The strength of a fibre cable lies in its aramid yarn. This part ties that yarn to a plug's two-part shell, so that no pull or twist reaches the fibres.

Datum: the front face of the shell's rib, distances rearwards.
- In front of the rib both shell halves form a slot 8.2 high and 9.7 wide, 1.66 long at its floor and wider toward the seam.
- The rib is 0.8 thick at the seam, with a 4.3 round hole.
- Cable: jacket 3.0 outside; inside it a 1 mm strand of glass fibres that must slide freely, and the yarn.
- A soft metal sleeve will be crimped round yarn and jacket behind the rib; everything must end within 15.
- Pull 125 N rearwards, plus hand twisting.
- Indoor use, 0 to 70 °C.
- 200,000 a year.

Pull and twist both have to end in the slot, so the flange is a hexagon: 8 mm across flats in 8.2 mm, and 1.4 mm thick. Hexagon bar in free-cutting brass C360 gives that shape for nothing, and the rest is turned, drilled and parted in one chucking; only the chamfer at the bore's front edge needs a second.

Behind the flange a 4.2 mm shoulder fills the rib's hole and stops the sleeve. Then comes a 3.2 mm barrel with three grooves, each 0.8 mm wide and 0.2 mm deep, into which the crimp pinches the yarn. A 2.2 mm spigot goes inside the jacket and supports it against the crimp. The part ends 10.8 mm behind the flange.

The 1.5 mm bore lets the 1 mm fibre strand slide, and both its edges have a 0.1 mm chamfer so as not to cut. Parting leaves a burr on the front edge, where the strand leaves the flange, so that chamfer is cut from the flange's side after parting. The thinnest section under the yarn load is at the grooves: 125 / 4.4 mm² = 28 MPa.

The model, in CadQuery:

```python
"""Anchor."""

from math import cos, radians
import cadquery as cq

FLANGE_AF = 8
FLANGE_T = 1.4
FLANGE_D = FLANGE_AF / cos(radians(30))
SHOULDER_D, SHOULDER_L = 4.2, 1.2  # lies in the shells' rib and stops the sleeve
BARREL_D, BARREL_L, ANCHOR_BORE, ANCHOR_CHAMFER = 3.2, 6.9, 1.5, 0.1
SPIGOT_D, SPIGOT_FROM, ANCHOR_L = 2.2, 7.4, 10.8  # goes inside the jacket and bears the crimp
YARN_GROOVES, YARN_W, YARN_D = (2.2, 3.8, 5.4), 0.8, 2.8

bore, c = ANCHOR_BORE / 2, ANCHOR_CHAMFER
anchor = (
    cq.Workplane("XZ")
    .polyline([(bore, 0), (SHOULDER_D / 2, 0), (SHOULDER_D / 2, SHOULDER_L), (BARREL_D / 2, SHOULDER_L), (BARREL_D / 2, BARREL_L), (SPIGOT_D / 2, SPIGOT_FROM),
               (SPIGOT_D / 2, ANCHOR_L - c), (SPIGOT_D / 2 - c, ANCHOR_L), (bore + c, ANCHOR_L), (bore, ANCHOR_L - c)])
    .close()
    .revolve(360, (0, 0, 0), (0, 1, 0))
)
for z in YARN_GROOVES:  # the yarn is pinched in these grooves
    anchor = anchor.cut(cq.Workplane("XY", origin=(0, 0, z)).circle(BARREL_D).circle(YARN_D / 2).extrude(YARN_W))

flange = cq.Workplane("XY").polygon(6, FLANGE_D).circle(bore).extrude(-FLANGE_T)
flange = flange.faces("<Z").edges("%CIRCLE").chamfer(c)  # takes off the parting burr, where the fibres leave the bore

result = anchor.union(flange)
```
